This part carries the pressure of the oncoming air from an aircraft's nose probe to a hose inside. Static air flows round it in the same probe and must stay separate.

All distances run aft from the probe's tip.

- 0 to 28 mm: the probe's bore is 3.1 mm. The part is bonded there.
- 28 to 98 mm: the bore is 6 mm and holds static air, which needs a free ring at least 1 mm wide.
- 101 to 105 mm: a nylon wall with a 3.2 mm hole, also bonded and airtight.
- Behind the wall a soft hose, 4 mm outside, is pushed on. 20 mm is free there.
- No flow to speak of, only pressure; rain may enter at the tip.
- Forty are needed each year.

Two holes of nearly the same size, with a free ring between them, ask for one straight tube. Stock stainless capillary tube of 3 mm outside and 0.5 mm wall fits both with room for glue, doesn't rust when rain gets in, and only has to be sawn.

Its front end lies 10 mm behind the probe's tip, so the probe's own edge takes the knocks. That still leaves 18 mm of bonded length in the narrow bore, which seals the front pressure from the static air. Through the wide bore the tube leaves a ring of 1.5 mm.

It ends 112 mm behind the tip, and so stands 7 mm out of the nylon wall for the hose to grip. The cut length is 102 mm. The 2 mm bore is ample, since the line only passes on a pressure.

CAD program (CadQuery, mm):

```python
"""Pitot tube. It lies along x, which runs aft; x = 0 is 80 mm behind the probe's tip."""

import cadquery as cq

AIR_TUBE = (3, 0.5)
AIR_TUBE_Y = (-70, 32)

PITOT_TUBE = (*AIR_TUBE, *AIR_TUBE_Y)

outside, wall, start, end = PITOT_TUBE
result = (
    cq.Workplane("YZ")
    .workplane(offset=start)
    .circle(outside / 2)
    .circle(outside / 2 - wall)
    .extrude(end - start)
)
```
